This piece insulates a flashlight's switch terminal from the barrel and gives the sliding contact two definite positions.

The terminal's axis is x = 0, forward positive; radii are from the barrel's axis. The barrel's ribs have crests at 20 mm radius. A 3.5 mm hole passes through barrel and an inner card, down to 18.5 mm. The terminal is a rivet with a 2 mm shank; its rolled end, 3 mm across and 0.4 mm high, must finish at 22 mm radius.

The contact's nose is 2.6 mm wide and slides at 22 mm radius. It rests at x = -5.6 when off and at 0.4 when on. It presses inward with 1.6 N, plus 2 N for each millimetre it is lifted. The thumb should need less than 8 N. An earthed coil spring begins at x = 2.8.

The barrel is earthed too. Moulds are two-part. 250,000 a year.

Sliding wear and insulation suggest nylon, so this is a PA6 moulding.

Its underside is curved to 20 mm radius. It sits on the rib crests like a saddle, which keeps it from turning. A 3.4 mm boss lines the barrel's hole down to 18.5 mm radius, with a 2.1 mm bore for the rivet.

The terminal's seat is at 21.6 mm, so the rolled end finishes at 22 mm. The rest face for "off" is at 22 mm too, and the nose runs at one level on both sides.

Between them stands a ridge from x = -4.9 to -2.2, 0.4 mm high with 45° flanks. It lifts the nose and raises its force to 1.6 + 0.4 × 2 = 2.4 N. With friction of 0.25, climbing takes about 2.4 × 1.67 = 4 N at the nose, which leaves room for friction elsewhere in the slide.

The pad is 5.5 mm wide, so the nose stays on it, and ends at x = 2.3, about 0.5 mm short of the spring. Wear of the ridge slowly weakens the click.

The model, in CadQuery:

```python
"""Detent pad. The wiper rests behind the ridge when off, and ahead of it, on the terminal, when on."""

import cadquery as cq

SHELL = 0.5
BARREL_D = 40
RIB_H = 0.5
CREST_R = BARREL_D / 2
BORE_R = BARREL_D / 2 - RIB_H - SHELL
RIVET_HOLE = 2.1
ROLL_H = 0.4
TERMINAL_SEAT = 21.6
SLEEVE_D = 3.4
SLEEVE_END = 18.5
PAD_FROM, PAD_TO, PAD_W, RIDGE_FROM, RIDGE_TO, RIDGE_H, RIDGE_R = -8, 2.3, 5.5, -4.9, -2.2, 0.4, 0.2  # from the terminal's axis
TERMINAL_TOP = TERMINAL_SEAT + ROLL_H


def add_sleeve(pad):
    """Seats a pad on the ribs, and leads its terminal through the barrel."""
    barrel = cq.Workplane("YZ").circle(CREST_R).extrude(BARREL_D / 2, both=True)
    sleeve = (
        cq.Workplane("XY", origin=(0, 0, SLEEVE_END))
        .circle(SLEEVE_D / 2)
        .extrude(TERMINAL_SEAT - SLEEVE_END)
    )
    return (
        pad.cut(barrel)
        .union(sleeve)
        .faces("<Z")
        .workplane(origin=(0, 0, 0))
        .hole(RIVET_HOLE)
    )


crest = TERMINAL_TOP + RIDGE_H
pad = (
    cq.Workplane("XZ")
    .polyline([
        (PAD_FROM, BORE_R), (PAD_TO, BORE_R), (PAD_TO, TERMINAL_SEAT), (RIDGE_TO, TERMINAL_SEAT), (RIDGE_TO, TERMINAL_TOP),
        (RIDGE_TO - RIDGE_H, crest), (RIDGE_FROM + RIDGE_H, crest), (RIDGE_FROM, TERMINAL_TOP), (PAD_FROM, TERMINAL_TOP),
    ])
    .close()
    .extrude(PAD_W / 2, both=True)
    .faces(">Z")
    .edges("|Y")
    .fillet(RIDGE_R)
)

result = add_sleeve(pad)
```
